At its inner end, a motorcycle throttle's turning tube needs a bearing on the 22.2 mm handlebar, with 0.2 to 0.5 mm of clearance on diameter and no lubricant. The tube offers a pocket 26.15 mm across and 8.3 mm deep, and a fixed plate with a 23 mm hole closes the pocket's mouth, no more than 0.3 mm from the tube. A rider may lean 300 N on this end, water and grit get in, temperatures run from -20 to 70 °C, and the yearly need is 40,000.

Acetal runs dry on metal and hardly swells in water, so the clearance stays. The bush is injection moulded as a plain ring, 26 mm outside and 22.5 mm inside, which gives 0.3 mm on the bar.

It is 8 mm long, so the plate keeps it in the pocket without glue or a snap. It is 0.15 mm loose there and may slip round, which does no harm. With 7 mm of bore left between the chamfers, 300 N makes 300 / (22.2 × 7) = 1.9 MPa, which is light for acetal.

Chamfers of 0.5 mm at both ends of the bore lead the bar in. A flat, 0.5 mm deep, takes the mould's gate, so that its stub stays inside the round and can't jam in the pocket.

The part in CadQuery (millimetres):

```python
"""Bush."""

import cadquery as cq

BAR_D = 22.2  # the standard 7/8 inch handlebar
BORE_D = BAR_D + 0.3
BUSH_D = 26
BUSH_L = 8
BUSH_FLAT = 12.5

# The tube's inboard bearing on the 22.2 handlebar, captive between hub and plate, with a flat for the gate
bush = (
    cq.Workplane("XY")
    .circle(BUSH_D / 2)
    .circle(BORE_D / 2)
    .extrude(BUSH_L)
    .edges("%CIRCLE")
    .edges(cq.selectors.RadiusNthSelector(0))
    .chamfer(0.5)
)
bush = bush.cut(
    cq.Workplane("XY", origin=(BUSH_FLAT, 0, 0))
    .box(BUSH_D, BUSH_D, BUSH_L, centered=(False, True, False))
)

result = bush
```
